Thirty times a year, a robot's broom lift needs the hub on which it swings. The hub joins two 6 mm steel cheeks, whose faces lie 25 and 31 mm to each side of the middle, and turns on a fixed 15.92 mm pin between two walls 80 mm apart. Two flanged bronze bushes run on the pin: 22 mm outside, 16 mm long, with 28 x 3 mm flanges toward the walls. The lift swings about 18° and is open to road dirt. If the actuator stalls, the pin sees up to 8 kN.

Both bushes must line up although the cheeks are welded on, and welding pulls. So this is a plain tube of S355, which welds well. It is turned, welded into the cheeks, and only then bored through for both bushes in one pass.

The length comes from the walls: 80 mm, less two 3 mm flanges and 0.5 mm of play at each end, leaves 73 mm. The finished bore is 22 H7 (22.00 to 22.02 mm), since bought 22 mm bushes are already about 0.03 to 0.06 mm oversize, for pressing into an H7 bore. In a bore of 21.96 mm they would be squeezed by up to 0.1 mm and could close on the pin. Until the tube is welded in, its hole is only 20 mm, to leave 1 mm a side for boring, and the program builds it so. Boring also takes away the hole's 0.5 mm chamfers, so they are cut anew at 22 mm to lead the bushes in. The drawing of the welded lift must call for both the bore and these chamfers.

Outside it is 30 mm, so 4 mm of wall remains round each bush. The bushes' middles lie 28.5 mm from the centre and the cheeks' at 28. The load therefore passes almost straight from cheek to bush and hardly bends the tube. At 8 kN each bush bears 4,000 / (16 x 16) = 16 MPa.

CAD program (build123d, mm):

```python
"""Pivot tube."""

import math
from build123d import *

WELL_Y = 40
BUSH_FLANGE = 3
TUBE_HALF = WELL_Y - BUSH_FLANGE - 0.5
PIVOT_TUBE, PIVOT_BORE = [(30, -TUBE_HALF, TUBE_HALF)], [(20, -TUBE_HALF, TUBE_HALF)]  # the hole as turned; once welded in, it is bored to 22 H7 and chamfered 0.5 again


def rounded(points):
    """A face through corners (x, y) or (x, y, radius)."""
    corners = []
    for before, here, after in zip(points[-1:] + points[:-1], points, points[1:] + points[:1]):
        p, r = Vector(*here[:2]), here[2] if len(here) > 2 else 0
        u, v = (Vector(*before[:2]) - p).normalized(), (Vector(*after[:2]) - p).normalized()
        half = math.acos(max(-1, min(1, u.dot(v)))) / 2
        corners.append((p + u * r / math.tan(half), p + (u + v).normalized() * (r / math.sin(half) - r), p + v * r / math.tan(half)) if r else (p,))
    edges = []
    for here, after in zip(corners, corners[1:] + corners[:1]):
        if len(here) == 3:
            edges.append(Edge.make_three_point_arc(*here))
        if (after[0] - here[-1]).length > 1e-6:
            edges.append(Edge.make_line(here[-1], after[0]))
    face = Face(Wire(edges))
    return face if face.normal_at().Z > 0 else -face


def contour(steps, inside=False, edge=0.5):
    """The (diameter, z) corners of a turned outside or bore of (diameter, from, to) steps, with its edges chamfered, but not at grooves."""
    way, points = -1 if inside else 1, []
    sizes = [d * way for d, _, _ in steps]
    groove = [0 < k < len(steps) - 1 and sizes[k] < min(sizes[k - 1], sizes[k + 1]) and steps[k][2] - steps[k][1] < 4 for k in range(len(steps))]
    for k, (d, low, high) in enumerate(steps):
        broken = [not 0 <= n < len(steps) or (sizes[n] < sizes[k] - 2.5 * edge and not groove[n]) for n in (k - 1, k + 1)]
        points += [(d - 2 * edge * way, low), (d, low + edge)] if broken[0] else [(d, low)]
        points += [(d, high - edge), (d - 2 * edge * way, high)] if broken[1] else [(d, high)]
    return points


def half_section(outside, bore=None):
    inner = contour(bore, True)[::-1] if bore else [(0, outside[-1][2]), (0, outside[0][1])]
    return Plane.XZ * rounded([(d / 2, z) for d, z in contour(outside) + inner])


outside = PIVOT_TUBE
bore = PIVOT_BORE

with BuildPart() as piece:
    revolve(half_section(outside, bore), Axis.Z)

result = piece.part
```
